- Job: base for a sprung arm whose roller stops a turntable. It also carries the limit switch that the arm presses.
- Datum: the arm's pivot axis and the deck; x points right, y to the rear, in mm.
- Deck: M5 nuts at (38, -121), (38, -30) and (0, 26).
- Pivot post: foot 10 across at the datum, with a 10 high collar above this part. The arm's mid-plane is 6 above the collar and 21 above the deck.
- Spring: pushes along x with about 140 N, at y -95, height 21. Its seat has an M6 stem from x 66 to 84, adjustable by 4, with a lock nut.
- Switch: M4 screws at (101.8, -58.5) and (121.8, -58.5); plunger 16 above its base, level with the arm's mid-plane.
- Post, spring and switch must shift together by 3 either way along y, to trim the stop.
- Room: x -28 to 138, y -160 to 74, height 42, but 35 where x is below -15; a grommet 20 across stands at (63, -141).
- 300 a year.

Everything that must shift together belongs on one plate. The heights set its thickness: 21 mm to the arm's mid-plane, less 16 mm of post or switch, leaves 5 mm.

S235 is laser-cut to a 72 x 172 mm base with a side tab 24 mm wide for the switch, and a lug is bent up for the spring. The lug stands at x 70 to 75, so the spring's seat has 4 mm to travel before it and room for a nut behind. It is 30 mm wide and tapped M6. The spring bends its root with 140 N x 18.5 mm over 125 mm³, about 21 MPa.

Three slots, 12 x 5.5 mm along y, let the plate move 3.5 mm either way on its M5 screws. The post's foot sits in a 10.2 mm hole and is welded from below. The switch's M4 threads are cut in the tab, so no nuts are needed against the deck.

CAD program (CadQuery, mm):

```python
"""Detent plate. About the arm's pivot; its slots trim where the table stops, by a spanner under the table; the table switch moves with it."""

import math
import cadquery as cq

NOTCH_DROP = 8
ARM_W = 26
ARM_T = 12
ARM_ROLLER, ARM_SPRING, ARM_TRIP = 75, 95, 115  # distances from the pivot
TRIP_REACH = 18
ARM_SWING = math.asin(NOTCH_DROP / ARM_ROLLER)
DETENT_T = 5
POST_H = 10
PIVOT_FOOT_D = 10
SPRING_L = 45
SEAT_T = 4
SEAT_TRIM = 4
LUG_X, LUG_W, LUG_H, LUG_AXIS = ARM_W / 2 + 2 * SEAT_T + SPRING_L + SEAT_TRIM, 30, 35, DETENT_T + POST_H + ARM_T / 2
DETENT_W, DETENT_L, DETENT_MIDDLE = 72, 172, (16, -46)  # the detent's plate, from the pivot
DETENT_SLOTS, TRIM_SLOT_L, SWITCH_TAB_W = [(38, -121), (38, -30), (0, 26)], 12, 24
SWITCH_W = 31
SWITCH_REACH = 31
SWITCH_ROLLER = 11
SWITCH_HOLES = [(0, -10), (0, 10)]
SWITCH_PUSH = 2.6
CLEAR = {3: 3.4, 4: 4.5, 5: 5.5, 6: 6.6, 8: 9, 10: 11, 12: 13.5}


def slab(w, h, t, at, r):
    """Rectangular pad with corner radius r, standing on the XY plane."""
    return (
        cq.Workplane("XY")
        .box(w, h, t, centered=(True, True, False))
        .edges("|Z")
        .fillet(r)
        .translate((at[0], at[1], 0))
    )


def around(at, places):
    return [(at[0] + x, at[1] + y) for x, y in places]


ROLLER_Y = -TRIP_REACH - SWITCH_ROLLER / 2
SEATED_ROLLER = (
    ARM_TRIP * math.cos(ARM_SWING) + ROLLER_Y * math.sin(ARM_SWING),
    ROLLER_Y * math.cos(ARM_SWING) - ARM_TRIP * math.sin(ARM_SWING),
)  # of the table switch, on station
SWITCH_AT = (SEATED_ROLLER[0], SEATED_ROLLER[1] + SWITCH_ROLLER / 2 + SWITCH_PUSH - SWITCH_REACH)


def switch_screws():
    return around(SWITCH_AT, [(y, x) for x, y in SWITCH_HOLES])


reach = SWITCH_AT[0] + SWITCH_W / 2 + 2
tab = slab(reach, SWITCH_TAB_W, DETENT_T, (reach / 2, SWITCH_AT[1]), DETENT_T)

# bent lug: inner radius DETENT_T, outer radius 2 * DETENT_T
lug = (
    cq.Workplane("XZ", origin=(0, -ARM_SPRING, 0))
    .hLineTo(LUG_X - DETENT_T)
    .tangentArcPoint((LUG_X + DETENT_T, 2 * DETENT_T), relative=False)
    .vLineTo(LUG_H)
    .hLineTo(LUG_X)
    .vLineTo(2 * DETENT_T)
    .tangentArcPoint((LUG_X - DETENT_T, DETENT_T), relative=False)
    .hLineTo(0)
    .close()
    .extrude(LUG_W / 2, both=True)
)

slots = (
    cq.Workplane("XY")
    .pushPoints(DETENT_SLOTS)
    .slot2D(TRIM_SLOT_L, CLEAR[5], 90)
    .extrude(DETENT_T)
)
screw_holes = cq.Workplane("XY").pushPoints(switch_screws()).circle(4 / 2).extrude(DETENT_T)
pivot_hole = cq.Workplane("XY").circle((PIVOT_FOOT_D + 0.2) / 2).extrude(DETENT_T)
spring_hole = cq.Workplane("YZ", origin=(0, -ARM_SPRING, LUG_AXIS)).circle(6 / 2).extrude(2 * LUG_X)

plate = (
    slab(DETENT_W, DETENT_L, DETENT_T, DETENT_MIDDLE, DETENT_T)
    .union(tab)
    .union(lug)
    .cut(slots)
    .cut(screw_holes)
    .cut(pivot_hole)
    .cut(spring_hole)
)

result = plate
```
